This part is the wall of a small angle valve's vacuum chamber. It joins the valve seat below to a bolted flange above and lets gas out sideways.

Heights are from the lower seam:
- The seat's rim is butt-welded at 0. The rim will be cut to match this part.
- The upper flange's socket shoulder is at 38 mm. The socket will also be cut to match.
- A side port of 22.1 mm bore is welded on, with its axis at 17 mm, square to the chamber's axis.
- A plug and bellows of 35.5 mm diameter move up and down inside and must not touch.
- Screw ends on a 50.8 mm circle reach 1 mm below the upper flange. Stay within 46 mm outside diameter.

Vacuum inside, or up to 1.4 bar above atmosphere; baked at 150 °C. 3,000 a year.

Everything here suits a piece of stock tube, so I take 42.4 × 1.6 mm in stainless 304, which welds well and stands the bake. Its 39.2 mm bore leaves 1.85 mm round the 35.5 mm bellows, and its outside stays inside the 46 mm limit.

Pressure doesn't set the wall: 0.14 MPa × 39.2 / (2 × 1.6) = 1.7 MPa. The wall is there to be welded.

The lathe cuts it to 38 mm with square ends, which the butt seam needs. One hole is then milled through one wall at 17 mm. I make it 22.1 mm, the port's own bore, so that the two edges meet flush and can be welded from inside. A hole for the port's outside diameter would bring its edge closer to the seat's seam. This one leaves 17 − 11.05 = 5.95 mm of wall there. The tube is tumbled, and electropolished once welded.

The model, in build123d:

```python
"""Body tube."""

from build123d import *

PORT_BORE = 22.1
REACH = 52
BODY_D, BODY_BORE = 42.4, 39.2
FLOOR_Z = 31
FLOOR_RIM = 4
FLANGE_Z = 72
FLANGE_SOCKET = 1  # the tube enters the upper flange's socket by so much
BODY_Z = FLOOR_Z + FLOOR_RIM
BODY_L = FLANGE_Z + FLANGE_SOCKET - BODY_Z
UP = (Align.CENTER, Align.CENTER, Align.MIN)


def sleeve(d, bore, length):
    with BuildPart() as part:
        Cylinder(d / 2, length, align=UP)
        Hole(bore / 2)
    return part.part


with BuildPart() as part:
    add(sleeve(BODY_D, BODY_BORE, BODY_L))
    with BuildSketch(Plane.YZ), Locations((0, REACH - BODY_Z)):
        Circle(PORT_BORE / 2)
    extrude(amount=BODY_D, mode=Mode.SUBTRACT)

result = part.part
```
